Behind an open slot in a vehicle's nose stands a safety laser scanner, and the gap between the two must be closed against dirt and fingers without anything entering the beam. The slot is 108 by 40 mm with 3.5 mm corners, in a 3 mm plastic wall that leans back 15°; taking the scan plane, about at the slot's middle, as datum, the scanner's round hood tapers from 64 mm diameter at 25 mm below to 52 mm at 28 above, on an upright axis 41 mm behind the wall's outer face. Under the hood the scanner's base, 80 mm wide, reaches 40 mm ahead of that axis, with its top 25 mm below the scan plane. The piece belongs to the cover, which lifts straight up while the scanner stays; it carries no load, and 30 are needed a year.

A leaning rectangle at one end and an upright cone at the other make a poor shape for a mould or for bent sheet. Printed from black PA12 powder it needs no tool, and the dark surface throws little light back at the scanner.

It is a tunnel with 3 mm walls. Its inside has the slot's own 108 by 40 mm outline and runs straight back, so it narrows the beam no more than the slot does. A flange 5 mm wide all round the opening is glued to the back of the wall.

At the hood's axis a rear wall closes the tunnel. This wall, the floor and the roof are cut out to the hood's taper with 2.5 mm to spare, a slit that stops fingers and coarse dirt but not fine dust. The hood narrows upward, so the gap only widens as the cover is lifted. With nothing touching the scanner, a light knock on the cover doesn't shift its aim. The least gap is 1.6 mm, from the flange's lower edge to the scanner's base; after a knock that pushes the wall in further, the aim must be checked.

The part in CadQuery (millimetres):

```python
"""Scanner shroud. Lines the open slot and closes round the scanner's hood; nothing stands in the beam, and it lifts off with the cover.

Drawn where it sits in the vehicle: z is up from the floor, with the scan plane at z = 128; the nose points to -y, and the hood's axis stands at x = 0, y = -530.
"""

import math
import cadquery as cq


def sin(angle):
    return math.sin(math.radians(angle))


def cos(angle):
    return math.cos(math.radians(angle))


COVER_T, COVER_Z = 3, 95
COVER_HALF_L = 580
END_LEAN = 15
WINDOW_W, WINDOW_H, WINDOW_R, WINDOW_V = 108, 40, 3.5, 35  # an open slot; V: up along the end face from the rim
SHROUD_T, SHROUD_LAP, SHROUD_GAP = 3, 5, 2.5
FRONT = cq.Plane((0, -COVER_HALF_L, COVER_Z), (1, 0, 0), (0, -cos(END_LEAN), sin(END_LEAN)))
SCANNER = (80, 95, 80)
SCANNER_Z = 128
SCANNER_Y = -490
SCANNER_BASE = 42
SCANNER_FOOT = -67
SCANNER_HOOD = (64, 52)
SCANNER_AXIS_Y = SCANNER_Y - SCANNER[2] / 2

mouth = cq.Plane(FRONT.toWorldCoords((0, WINDOW_V, -COVER_T)), FRONT.xDir, FRONT.zDir)


def outline(margin):
    """The window's outline at the mouth, grown by a margin."""
    return (
        cq.Workplane(mouth)
        .rect(WINDOW_W - 2 * WINDOW_R, WINDOW_H - 2 * WINDOW_R)
        .offset2D(WINDOW_R + margin)
    )


def duct(margin, end_y):
    """The outline run level along y from the mouth, ending square at end_y."""
    run = cq.Solid.extrudeLinear(outline(margin).val(), [], cq.Vector(0, SCANNER[2], 0))
    ahead = cq.Workplane("XZ", origin=(0, end_y, SCANNER_Z)).rect(200, 200).extrude(100)
    return cq.Workplane(obj=run).intersect(ahead)


hood = cq.Solid.makeCone(
    SCANNER_HOOD[0] / 2 + SHROUD_GAP,
    SCANNER_HOOD[1] / 2 + SHROUD_GAP,
    SCANNER[1] - SCANNER_BASE,
    cq.Vector(0, SCANNER_AXIS_Y, SCANNER_Z + SCANNER_FOOT + SCANNER_BASE),
    cq.Vector(0, 0, 1),
)

shroud = (
    duct(SHROUD_T, SCANNER_AXIS_Y + SHROUD_T)
    .union(outline(SHROUD_LAP).extrude(-SHROUD_T))
    .cut(duct(0, SCANNER_AXIS_Y))
    .cut(cq.Workplane(obj=hood))
)

result = shroud
```
